Behind the plastic inner liner of a freezer door lies a raised block of rigid foam. Slots in the liner let the chamber's moist air reach it, and over the years the foam would take up water and ice. Please design a layer that keeps the moisture out.

The foam's face is flat, 487 × 1,265 mm, with corners of radius 8; its edges slope away at once. Measured from the middle of that face, the slots reach out to 234 mm sideways and 605 mm up and down. Over that face the liner stands 0.5 mm off the foam at its closest, and 3 mm round the slots. The layer goes on after foaming, before the liner, and must stay put at -30 °C and through thawing. It carries no load. One per door, 3,000 a year.

A self-adhesive PET film covers the face with one part and no curing time. PET takes up little water and stays tough in the cold.

The film is 0.5 mm thick, so it just fills the gap where the liner comes closest, and the liner then helps to hold it down. That leaves no allowance for high spots in the foam, which must be kept flat.

Its size is 484 × 1,262 mm with corners of radius 8. That keeps the edge about 1.7 mm inside the foam's face, so it doesn't hang over the slope and lift. The film still reaches 8 mm past the slots at the sides and 26 mm at the ends.

The film alone doesn't keep the moisture out, though. Round the slots the liner stands 2.5 mm above it, so with the film alone moist air would pass over its edge to the bare rim and slopes of the foam. A 4 mm cord of butyl sealant, about 3.5 m long, is therefore laid on the film all round, its middle 4 mm inside the film's edge, and its ends are pressed together. The liner squeezes it to about 5 mm wide and shuts the gap; that leaves 1.5 mm to the film's edge, and as much to the slots at the sides. Butyl needs no curing and stays soft at -30 °C. It also sticks to the liner, so a liner that has been taken off needs a new cord. The cord is laid when the door is put together, so the model shows only the film.

It is a plain rectangle without holes, cut by laser from the sheet, so no cutting die has to be made or stored.

The model, in build123d:

```python
"""Vapour barrier."""

from build123d import *

NUT_PITCH = 30
FOIL_T = 0.5
PLUG_W = 500
PLUG_H = 1278
FOIL_W = PLUG_W - 16
FOIL_H = PLUG_H - 16


def pair(middle, pitch=NUT_PITCH):
    return middle - pitch / 2, middle + pitch / 2


def run(section, axis, start, end, mode=Mode.ADD):
    """Extrudes a section, drawn in the two other coordinates, along x, y or z."""
    way = Vector(*(float(axis == k) for k in "xyz"))
    plane = {"x": Plane.YZ, "y": Plane.XZ, "z": Plane.XY}[axis]
    extrude(Pos(way * start) * (plane * section), amount=end - start, dir=way, mode=mode)


def shape(*corners):
    """A polygon; a corner's third number is its radius."""
    face = Face(Wire.make_polygon([c[:2] for c in corners]))
    for x, y, r in (c for c in corners if len(c) == 3):
        face = face.fillet_2d(r, [face.vertices().sort_by_distance((x, y, 0))[0]])
    return face


def oblong(x0, x1, y0, y1, *r):
    return shape((x0, y0, *r), (x1, y0, *r), (x1, y1, *r), (x0, y1, *r))


with BuildPart() as foil:  # a 4 mm butyl cord is laid on it all round, its middle 4 mm inside the edge
    run(oblong(*pair(0, FOIL_W), *pair(0, FOIL_H), 8), "z", 0, FOIL_T)

result = foil.part
```
